Four press heads on a bench each need a base that lets the head be built on the workbench and then set on its riser. That makes eight a year.

Measure u from the riser's back face and v from its middle. The riser's top is 82 × 104 mm. It has M4 threads at u = 7 and 75, v = ±47, and 4 mm dowels, 8 mm proud, at (18, −47) and (64, 47). Another head may stand directly behind u = 0.

The cylinder above is 83 mm wide and covers u = 1 to 81. Its underside has M5 threads at u = 26 and 64, v = ±14.5, and 3 mm locating holes at u = 45, v = ±27. It must sit 8 mm above the riser.

Pressing lifts with 212 N at u = 177. The head also shuttles all day.

Two sets of screws work from opposite sides. The cylinder's M5 screws enter from below, with heads sunk so that the plate lies flat on the riser. The M4 screws enter from above, on the 10.5 mm ledges that the cylinder leaves free at each side, so the finished head drops on as a unit.

The plate is 81.75 × 104 × 8 mm, milled from 6061-T6. It starts 0.25 mm inside the riser's back, which keeps two neighbouring saddles 0.5 mm apart.

With the back edge as pivot, each front M4 screw holds 212 × 177 × 75 / (2 × (7² + 75²)) = 248 N. Above the M5 heads 2.6 mm of metal remains, which about 256 N a screw loads to only 4 MPa in shear.

Pressed 3 mm pins locate the cylinder. The riser's dowels slide in, and two M4 jacking threads push the saddle off them.

The part in FreeCAD (millimetres):

```python
"""Saddle."""

import FreeCAD as App
import Part
from FreeCAD import Vector

CLEAR = {3: 3.4, 4: 4.5, 5: 5.5, 6: 6.6, 8: 9}
CBORE = {3: 6.5, 4: 8, 5: 10, 6: 11}
CBORE_DEEP = {4: 4.4, 5: 5.4, 6: 6.4}
LEAD_IN = 0.4
REAM_PAST = 1
DOWEL_TIGHT, DOWEL_SLIP = 0.02, 0.05  # an m6 dowel is pressed into an H7 hole so much under its size, and slides in one so much over
SIDES = (-1, 1)
RISER_L = 82
RISER_W = 104
SADDLE_T = 8
THROUGH = SADDLE_T + 1
LEDGE_V = 47
SADDLE_DOWEL = 4
SADDLE_SCREWS = [(RISER_L / 2 + t * 34, s * LEDGE_V) for t in SIDES for s in SIDES]
SADDLE_DOWELS = [(RISER_L / 2 + s * 23, s * LEDGE_V) for s in SIDES]
SADDLE_JACKS = [(u, -v) for u, v in SADDLE_DOWELS]  # M4 jacking threads lift the saddle off its dowels
ADVANCE_GUIDE_Y = 27
ADVANCE_MOUNTS = [(u, s * 14.5) for u in (26, 64) for s in SIDES]
PIN_D, PIN_IN = 3, 4
SADDLE_PINS = [(45, s * ADVANCE_GUIDE_Y) for s in SIDES]


def face_up(points, z):
    return [(Vector(x, y, z), Vector(0, 0, -1)) for x, y in points]


def face_down(points, z=0):
    return [(Vector(x, y, z), Vector(0, 0, 1)) for x, y in points]


def drilled(places, d):
    return [Part.makeCylinder(d / 2, THROUGH, p, way) for p, way in places]


def reamed(places, d, depth=None):
    """An H7 hole with a lead-in; a blind one is drilled on past the reamer's end."""
    deep = depth + REAM_PAST if depth else THROUGH
    return [
        Part.makeCylinder(d / 2, deep, p, way).fuse(
            Part.makeCone(d / 2 + LEAD_IN, d / 2, LEAD_IN, p, way))
        for p, way in places
    ]


def counterbored(places, m):
    return [
        Part.makeCylinder(CLEAR[m] / 2, THROUGH, p, way).fuse(
            Part.makeCylinder(CBORE[m] / 2, CBORE_DEEP[m], p, way))
        for p, way in places
    ]


def slab(sides, thick):
    """A plate on z = 0 between (x0, x1, y0, y1)."""
    x0, x1, y0, y1 = sides
    return Part.makeBox(x1 - x0, y1 - y0, thick, Vector(x0, y0, 0))


SADDLE = (0.25, RISER_L, -RISER_W / 2, RISER_W / 2)


def make_saddle():
    holes = counterbored(face_up(SADDLE_SCREWS, SADDLE_T), 4)
    holes += counterbored(face_down(ADVANCE_MOUNTS), 5)
    holes += reamed(face_down(SADDLE_DOWELS), SADDLE_DOWEL + DOWEL_SLIP)
    holes += reamed(face_up(SADDLE_PINS, SADDLE_T), PIN_D - DOWEL_TIGHT, PIN_IN)
    holes += drilled(face_up(SADDLE_JACKS, SADDLE_T), 4)  # M4
    return slab(SADDLE, SADDLE_T).cut(holes).removeSplitter()


result = make_saddle()
Part.show(result)
```
